Around the bowl of a spin coater lies a shallow tray that keeps spilt resist until it is wiped up. Design its floor. Millimetres from the bowl's axis, x to the right, y to the rear.
- Tray walls of 1.5 stainless stand on its edge: 325 × 309 outside, corner radius 3.
- The bowl, of stainless sheet, hangs through it by a flange 294 across. The flange's underside is flat only outside a diameter of 280.2. The joint must hold liquid.
- Lid hinge: M5 screws at (107.5, 125.9) and (125.9, 107.5). A 50 N push on the open lid puts 16 N m there; a 3 thick steel plate below shares it.
- The shut lid rests on two posts, 13 across, at (114.6, -114.6) and (-114.6, 114.6). A magnet in each must work a reed switch under the floor.
- M3 switch studs: (132.2, -111.0), (120.9, -122.3), (-122.3, 120.9), (-111.0, 132.2).
- Acetone, PGMEA; 120 a year.

Two demands settle the material. The floor must be welded tight to a stainless bowl and stainless walls, and it must let a magnet's field through to the switches below. 304 does both, since it is practically non-magnetic in flat sheet; a ferritic stainless would weld but would screen the switches.

The floor is a flat laser-cut sheet, 1.5 mm thick like the walls on its edge. The bowl's opening is 280.2 mm across, exactly where the flange becomes flat, so the flange lies down fully and laps the floor by 6.9 mm all round. At front and rear 14.4 mm of floor remains beside the opening.

The only other holes are two of 5.5 mm for the hinge's M5 screws, which the hinge covers, and four of 3 mm that the switch studs fill. Bare metal on metal doesn't seal the hinge's two: spilt acetone creeps under a plain hinge and drips through the 0.25 mm gap round each screw. So the hinge's designer is asked for a groove round each screw in its underside, 8 mm inside, 12 mm outside and 1.1 mm deep, with an EPDM O-ring of 8 × 1.5 mm. The floor stays flat there, and squeezes each ring by 0.4 mm; its 5.5 mm holes end 1.25 mm inside the rings. The tray keeps a spill only with these rings in place. The lid's posts rest on unbroken sheet. The hinge's 16 N m goes mainly into the plate below, so the whole floor need not be thickened for one corner.

CAD program (FreeCAD, mm):

```python
"""Deck. The floor of a tray that is welded tight all round, and keeps spills until they are wiped up."""

import FreeCAD as App
import Part
from FreeCAD import Vector

CLEAR = {3: 3.4, 4: 4.5, 5: 5.5, 6: 6.6}  # ISO 273, medium
DEPTH = 326
CABINET_W = 342
RIM_W = 10
DECK_T = 1.5
DECK_BEND_R = 3
DECK = (CABINET_W - 2 * (RIM_W - DECK_T), DEPTH - 2 * (RIM_W - DECK_T))
BOWL_R = 136.5
BOWL_BENDS = (3.6, 12, 5, 4.2)  # outside radii from flange to sump
LID_TURN = 45
POST_R = 162
HINGE_R = 165
HINGE_SCREW_PITCH = 26
REED_STUD_PITCH = 16
REED_STUD_OFFSET = 10
REED_SHIFT = 7  # the magnet stands over one blade, since a reed is blind at its middle


def holes(places, diameter, depth):
    """Holes that run along -z of each place."""
    hole = Part.makeCylinder(diameter / 2, depth, Vector(0, 0, -depth))
    return [hole.transformed(place.toMatrix()) for place in places]


def circle_of(radius, count, start=0):
    return [at(0, 0, start + 360 * k / count) * at(radius, 0) for k in range(count)]


def at(x, y, turn=0):
    """A place on the sheet, turned about z."""
    return App.Placement(Vector(x, y, 0), App.Rotation(Vector(0, 0, 1), turn))


HINGE_SCREWS = circle_of(HINGE_SCREW_PITCH / 2, 2, start=90)
REED_STUDS = [at(side * REED_STUD_PITCH / 2, -REED_STUD_OFFSET) for side in (-1, 1)]
REED_PLACES = [at(REED_SHIFT, -POST_R), at(REED_SHIFT, POST_R, 180)]

deck = Part.makeBox(DECK[0], DECK[1], DECK_T, Vector(-DECK[0] / 2, -DECK[1] / 2, -DECK_T))
deck = deck.makeFillet(DECK_BEND_R, [e for e in deck.Edges if e.BoundBox.ZLength > DECK_T / 2])
cuts = holes([at(0, 0)], 2 * (BOWL_R + BOWL_BENDS[0]), DECK_T)
cuts += holes([at(0, 0, LID_TURN) * at(HINGE_R, 0) * screw for screw in HINGE_SCREWS], CLEAR[5], DECK_T)
cuts += holes([at(0, 0, LID_TURN) * reed * stud for reed in REED_PLACES for stud in REED_STUDS], 3, DECK_T)

result = deck.cut(cuts)
Part.show(result)
```
